Inside a sealed tube of 83.5 mm bore, a camera looks down along the axis. Your piece joins it to the chassis above and carries what hangs below.

Datum: the plane of the camera's front face, on the axis.
- Camera, 55 mm square, 0.46 kg with lens and filter: four M3 threads at (±22, ±22). The lens, 29.5 mm across, points down.
- Two chassis rails end in the same plane, each with two M4 threads, at (±5, ±33).
- From below comes a lens baffle: pilot 39.8 mm across and 3 long, flange 55 mm, three M3 screws on radius 23.5 from 90°.
- On each x side a floating heat shoe, its back 29.9 mm from the axis, hangs on two M3 shoulder screws at y = ±6.5, 4 mm below the datum.

The air is dry. The lens must stay square to the rails. Five a year.

Squareness comes first, so camera and rails bolt to one face, and that face, the rim and the bore are turned in one chucking. Aluminium 6061 is light and cuts cleanly; the air is dry, so black anodising is enough.

It is a ring 80 mm across, at least 1.75 mm clear of the tube, and 8 mm thick. That leaves 3.8 mm of metal under the M4 heads and 4.8 under the M3 heads, which are sunk from below.

The 39.9 mm bore lets the lens through and centres the baffle's pilot with 0.05 mm a side. The camera's screw heads lie just outside the baffle's flange, so the baffle comes off without loosening the camera.

Two flats are milled 29 mm from the axis. They stay 0.9 mm clear of the shoes, which can therefore float, and each has two M3 threads for the shoulder screws.

The model, in CadQuery:

```python
"""Camera mount. Its lower face lies at z = 0; the brief's datum, where camera and rails bolt on, is the upper face at z = 8."""

import cadquery as cq

CLEAR = {3: 3.4, 4: 4.5}
HEAD_BORE = {3: 6.5, 4: 7.6}
M3_CORE = 2.5
EDGE = 0.5  # broken edge
APERTURE = 40
MOUNT_D, MOUNT_T, MOUNT_FLAT = 80, 8, 29
SHOE_BOLT_Y = 6.5
BAFFLE_BOLT_R = 23.5
CAMERA_BOLTS = 44
RAIL_Y = 33
RAIL_END_X = 5
SHOULDER_THREAD = 7

M3_SEAT, M4_SEAT = 3.2, 4.2
BAFFLE_D = APERTURE - 0.2  # the baffle's pilot
MOUNT_BORE = BAFFLE_D + 0.1

mount = (
    cq.Workplane("XY")
    .circle(MOUNT_D / 2)
    .circle(MOUNT_BORE / 2)
    .extrude(MOUNT_T)
    .edges("%CIRCLE")
    .chamfer(EDGE)
    .intersect(cq.Workplane("XY").box(2 * MOUNT_FLAT, MOUNT_D, MOUNT_T, centered=(True, True, False)))
)

# Rail and camera screws, their heads sunk in the lower face
mount = (
    mount.faces("<Z")
    .workplane(origin=(0, 0, 0))
    .rarray(2 * RAIL_END_X, 2 * RAIL_Y, 2, 2)
    .cboreHole(CLEAR[4], HEAD_BORE[4], M4_SEAT)
)
mount = (
    mount.faces("<Z")
    .workplane(origin=(0, 0, 0))
    .rarray(CAMERA_BOLTS, CAMERA_BOLTS, 2, 2)
    .cboreHole(CLEAR[3], HEAD_BORE[3], M3_SEAT)
)

# Baffle bolts, M3 threads right through
mount = (
    mount.faces(">Z")
    .workplane(origin=(0, 0, 0))
    .polarArray(BAFFLE_BOLT_R, 90, 360, 3)
    .hole(3)
)

# Shoe bolts, M3 threads in the flats, drilled through to the bore
for side in ("<X", ">X"):
    mount = (
        mount.faces(side)
        .workplane(origin=(0, 0, MOUNT_T / 2))
        .pushPoints([(-SHOE_BOLT_Y, 0), (SHOE_BOLT_Y, 0)])
        .cboreHole(M3_CORE, 3, SHOULDER_THREAD + 1, depth=MOUNT_FLAT / 2)
    )

result = mount
```
